- Housing of a pneumatic rotary table. Datum: base plane z = 0, table axis; x runs along the pistons.
- Two pistons, 70 long with 21 mm seals, on y = ±17, z = 18.5, moving ±14.3.
- Between them a pinion, 19.2 over its teeth; its 37.6 head starts at z = 36.
- Bearings: 24 × 5 from z = 3; 47 × 7 from z = 37.5, its upper part in a retainer on four M4, 57 circle, at 45 degrees.
- Stop holder on top at z = 40: M6 at x = ±42, y = 18.5; 420 N, 8 above the face.
- Covers: four M5 each, at y = ±10.5, z = 34 and y = ±27, z = 5. Seals: 1.6 cord at one end, 1.5 O-rings at the other.
- Air enters one end at y = ±25, z = 32, and also passes end to end at y = ±26.5, z = 32.5.
- Machine: bolts at x = ±42, M8 from above or M10 from below; a spigot under 3 high in a 22 H9 recess; 4 mm pins, 29 from the axis toward −x in the base and 40 from it at 225 degrees in the top.
- 4 mm round switches read both pistons.
- 1.0 MPa, proof 1.5; 5,000 a year.

Nearly everything here runs lengthwise: bores, air ways, switch grooves. One extruded profile in 6063-T6 gives them all. It is sawn, milled to 103 mm, honed in the bores and anodised. At that length a piston at full travel stops 2.2 mm short of the end face.

Between a bore and a mounting thread 2.0 mm remains. At proof pressure that wall sees about 1.5 × 10.5 / 2.0 = 7.9 MPa, so it is safe. Under the blind threads in the top it is thinner: 1.4 mm below the M6 holes, which must be milled flat at the bottom since a 140 degree drill point would leave only 0.6, and 1.2 mm at the drill points of the retainer's M4 holes. Even there, 1.5 × 10.5 / 1.2 is only about 13 MPa.

Both bearing seats are cut from above on one axis. The upper seat is only 2.5 mm deep, which leaves the rest of the ring to the retainer. Counterbores reach 8.5 below the top face, so M8 heads stay under it.

At one end, recesses 1.25 deep squeeze the 1.6 cord by 22%; at the other, seats 1.15 deep squeeze the O-rings by 23%. A 30 degree lead at each bore mouth eases the piston seals in.

The model, in build123d:

```python
"""Body."""

import math
from collections import namedtuple
from build123d import *

Thread = namedtuple("Thread", "d pitch drill")
M4 = Thread(4, 0.7, 3.3)
M5 = Thread(5, 0.8, 4.2)
M6 = Thread(6, 1, 5)
M10 = Thread(10, 1.5, 8.6)
DRILL_POINT = 140
LEAD = 0.3  # lead-in chamfer at threads, seats and spigots
BODY_L, BODY_W, BODY_H, BODY_CORNER = 103, 70, 40, 0.5
STRIP_W, STRIP_DEPTH = 27, 0.7
GROOVE_D, GROOVE_MOUTH, GROOVE_SPAN, GROOVE_PITCH = 4.3, 3.2, 65, 14  # for 4 mm round switches
TROUGH_W, TROUGH_DEPTH, TROUGH_R = 6, 2.5, 1.2
TOP_TROUGH_W, TOP_TROUGH_Z = 7, 33
BORE_D, BORE_Z = 21, 18.5
BORE_Y = 17  # leaves a wall beside the mounting holes
BORE_LEAD, BORE_LEAD_ANGLE = 0.5, 30  # eases the piston seals in
PORT_Y, PORT_Z = 25, 32
PASSAGE_D, PASSAGE_Y, PASSAGE_Z = 3.2, 26.5, 32.5  # air ways along the body
MOUNT_X, MOUNT_BORE_D, MOUNT_CHAMFER, TOP_HOLE_Y = 42, 14, 0.4, 18.5  # for ISO 4762 M8 from above, or M10 from below
MOUNT_BORE_DEPTH, MOUNT_THREAD, TOP_THREAD, TOP_DRILL = 8.5, 15, 8, 9.6
Slot = namedtuple("Slot", "width travel depth")
PIN_SLOT = Slot(4, 2, 4.5)  # 4 H9 slots for ISO 2338 pins
TOP_SLOT_R, TOP_SLOT_ANGLE, BASE_SLOT_R = 40, 225, 29
PILOT_D, PILOT_DEPTH = 22, 3  # 22 H9 centring recess
CAVITY_D, HEAD_ROOM_Z = 24.6, 35.2
Bearing = namedtuple("Bearing", "bore outside width inner_land outer_land")
LOWER, UPPER = Bearing(15, 24, 5, 17.9, 21.1), Bearing(35, 47, 7, 38.6, 43.4)
UPPER_Z = 37.5
OUTER_SHOULDER_D = 44
SEAT_FIT = 0.01
LOWER_SEAT_D = LOWER.outside - SEAT_FIT
TOP_SCREW_AT = (10.5, 34)
LOW_SCREW_AT = (27, 5)
COVER_THREAD, COVER_DRILL = 10.6, 12.5
RECESS_DEPTH = 1.25
RECESS_R = 13.4
RECESS_NECK_R = 5.8
RECESS_BLEND = 2
O_RING_CORD, BORE_RING, PASSAGE_RING = 1.5, 22.5, 3.5
O_RING_DEPTH, O_RING_FIT = 1.15, 0.15  # squeezed 23%, and so much wider than their seats that they stay in them
BORE_SEAT_D, PASSAGE_SEAT_D = (bore + 2 * O_RING_CORD - O_RING_FIT for bore in (BORE_RING, PASSAGE_RING))
RETAINER_PCD = 57
SIDES = (-1, 1)
DOWN = (Align.CENTER, Align.CENTER, Align.MAX)


def pair(x, y):
    return [(side * x, y) for side in SIDES]


def polar(r, angle):
    return r * math.cos(math.radians(angle)), r * math.sin(math.radians(angle))


def circle_of(d, count, start=0):
    return [polar(d / 2, start + 360 * k / count) for k in range(count)]


def tan(angle):
    return math.tan(math.radians(angle))


BORES = pair(BORE_Y, BORE_Z)
PASSAGES, NECKS = pair(PASSAGE_Y, PASSAGE_Z), pair((PORT_Y + PASSAGE_Y) / 2, (PORT_Z + PASSAGE_Z) / 2)
GROOVES = [at for side in SIDES for at in pair(GROOVE_SPAN / 2, BORE_Z + side * GROOVE_PITCH / 2)]
TOP_SCREWS, LOW_SCREWS = pair(*TOP_SCREW_AT), pair(*LOW_SCREW_AT)
COVER_SCREWS = TOP_SCREWS + LOW_SCREWS
MOUNTS, LUGS = pair(MOUNT_X, 0), pair(MOUNT_X, TOP_HOLE_Y)
TOP_HOLES = LUGS + pair(MOUNT_X, -TOP_HOLE_Y)
RETAINER_SCREWS = circle_of(RETAINER_PCD, 4, 45)


def tapped_hole(thread, depth, drilled=0, pointed=True):
    """A chamfered thread at each current location; a blind one has its tap drill's hole below it."""
    CounterSinkHole(thread.d / 2, thread.d / 2 + LEAD, depth, 90)
    if drilled:
        Hole(thread.drill / 2, drilled)
    if drilled and pointed:
        point = thread.drill / 2 / tan(DRILL_POINT / 2)
        with Locations((0, 0, -drilled)):
            Cone(0, thread.drill / 2, point, align=DOWN, mode=Mode.SUBTRACT)


def half_section(corners):
    """Half the section of a round piece, from (diameter, height) or (diameter, height, chamfer)."""
    with BuildSketch(Plane.XZ) as section:
        with BuildLine():
            Polyline([(d / 2, z) for d, z, *_ in corners], close=True)
        make_face()
        for d, z, *size in corners:
            if size:
                chamfer(section.vertices().sort_by_distance((d / 2, z, 0))[0], size[0])
    return section.sketch


def sharp_corners(sketch):
    """The vertices at which an outline is not tangent."""
    found = []
    for vertex in sketch.vertices():
        at = Vector(vertex)
        a, b = [edge % end for edge in sketch.edges() for end in (0, 1) if (edge @ end - at).length < 1e-4]
        if abs(a.dot(b)) < 0.999:
            found.append(vertex)
    return found


def pin_slot(face, r, angle, size=PIN_SLOT):
    """Sinks a chamfered radial slot into the current part."""
    for width, depth, taper in ((size.width, size.depth, 0), (size.width + 2 * LEAD, LEAD, 45)):
        with BuildSketch(face) as slot, Locations(polar(r, angle)):
            SlotCenterToCenter(size.travel, width, rotation=angle)
        extrude(slot.sketch, -depth, taper=taper, mode=Mode.SUBTRACT)


def switch_notches(width):
    """Opens the four switch grooves to the sides of the current sketch."""
    for y, z in GROOVES:
        SlotCenterPoint((math.copysign(BODY_W / 2, y), z), (y, z), width, mode=Mode.SUBTRACT)


def body_section(stock=0):
    """The extruded profile; stock lies on the base, the top pads and the bores."""
    with BuildSketch() as section:
        with Locations((0, BODY_H / 2)):
            Rectangle(BODY_W, BODY_H + 2 * stock)
        chamfer(section.vertices(), BODY_CORNER + stock)
        with Locations((0, BODY_H)):
            Trapezoid(STRIP_W + 4 * STRIP_DEPTH, 2 * STRIP_DEPTH, 45, rotation=180, mode=Mode.SUBTRACT)
        for z, width in ((BORE_Z, TROUGH_W), (TOP_TROUGH_Z, TOP_TROUGH_W)):
            with Locations(pair(BODY_W / 2, z)):
                RectangleRounded(2 * TROUGH_DEPTH, width, TROUGH_R, mode=Mode.SUBTRACT)
        with Locations(GROOVES):
            Circle(GROOVE_D / 2, mode=Mode.SUBTRACT)
        switch_notches(GROOVE_MOUTH)
        with Locations(BORES):
            Circle(BORE_D / 2 - stock, mode=Mode.SUBTRACT)
        with Locations(PASSAGES):
            Circle(PASSAGE_D / 2, mode=Mode.SUBTRACT)
    return section.sketch


def keyhole(inset=0):
    """The gasket recess round one bore (at the origin) and its port and passage (on +x)."""
    reach = math.dist(BORES[1], NECKS[1])
    with BuildSketch() as outline:
        Circle(RECESS_R - inset)
        SlotCenterPoint((reach / 2, 0), (reach, 0), 2 * (RECESS_NECK_R - inset))
        fillet(sharp_corners(outline), RECESS_BLEND + inset)
    return outline.sketch


PORT_END = Plane.YZ.offset(BODY_L / 2).location
FAR_END = Rot(0, 0, 180) * PORT_END
KEYHOLES = [Pos(bx, by) * Rot(0, 0, math.degrees(math.atan2(py - by, px - bx))) for (bx, by), (px, py) in zip(BORES, NECKS)]

seat_top = PILOT_DEPTH + LOWER.width
with BuildPart() as body:
    extrude(Plane.YZ * body_section(), BODY_L / 2, both=True)
    revolve(half_section([
        (0, 0), (PILOT_D + 2 * LEAD, 0), (PILOT_D, LEAD), (PILOT_D, PILOT_DEPTH),
        (LOWER_SEAT_D, PILOT_DEPTH), (LOWER_SEAT_D, seat_top), (CAVITY_D, seat_top + LEAD),
        (CAVITY_D, HEAD_ROOM_Z), (OUTER_SHOULDER_D, HEAD_ROOM_Z), (OUTER_SHOULDER_D, UPPER_Z),
        (UPPER.outside, UPPER_Z), (UPPER.outside, BODY_H - LEAD), (UPPER.outside + 2 * LEAD, BODY_H), (0, BODY_H),
    ]), Axis.Z, mode=Mode.SUBTRACT)
    with Locations(Plane.XY.offset(BODY_H)):
        with Locations(MOUNTS):
            CounterBoreHole(M10.drill / 2, MOUNT_BORE_D / 2, MOUNT_BORE_DEPTH, BODY_H)
        with Locations(TOP_HOLES):
            tapped_hole(M6, TOP_THREAD, TOP_DRILL, pointed=False)
        with Locations(RETAINER_SCREWS):
            tapped_hole(M4, TOP_THREAD, TOP_DRILL)
    with Locations(Plane.XY.offset(BODY_H - STRIP_DEPTH)), Locations(MOUNTS):
        Cone(MOUNT_BORE_D / 2, MOUNT_BORE_D / 2 + MOUNT_CHAMFER, MOUNT_CHAMFER, align=DOWN, mode=Mode.SUBTRACT)
    with Locations(Rot(180, 0, 0)), Locations(MOUNTS):
        tapped_hole(M10, MOUNT_THREAD)
    pin_slot(Plane.XY.offset(BODY_H), TOP_SLOT_R, TOP_SLOT_ANGLE)
    pin_slot(-Plane.XY, BASE_SLOT_R, 180)
    with Locations(PORT_END, FAR_END), Locations(COVER_SCREWS):
        tapped_hole(M5, COVER_THREAD, COVER_DRILL)
    for place in KEYHOLES:
        extrude(PORT_END * place * keyhole(), -RECESS_DEPTH, mode=Mode.SUBTRACT)
    for holes, seat in ((BORES, BORE_SEAT_D), (PASSAGES, PASSAGE_SEAT_D)):
        with Locations(FAR_END), Locations(holes):
            Hole(seat / 2, O_RING_DEPTH)
    with Locations(PORT_END * Pos(0, 0, -RECESS_DEPTH), FAR_END * Pos(0, 0, -O_RING_DEPTH)), Locations(BORES):
        Cone(BORE_D / 2, BORE_D / 2 + BORE_LEAD, BORE_LEAD / tan(BORE_LEAD_ANGLE), align=DOWN, mode=Mode.SUBTRACT)

result = body.part
```
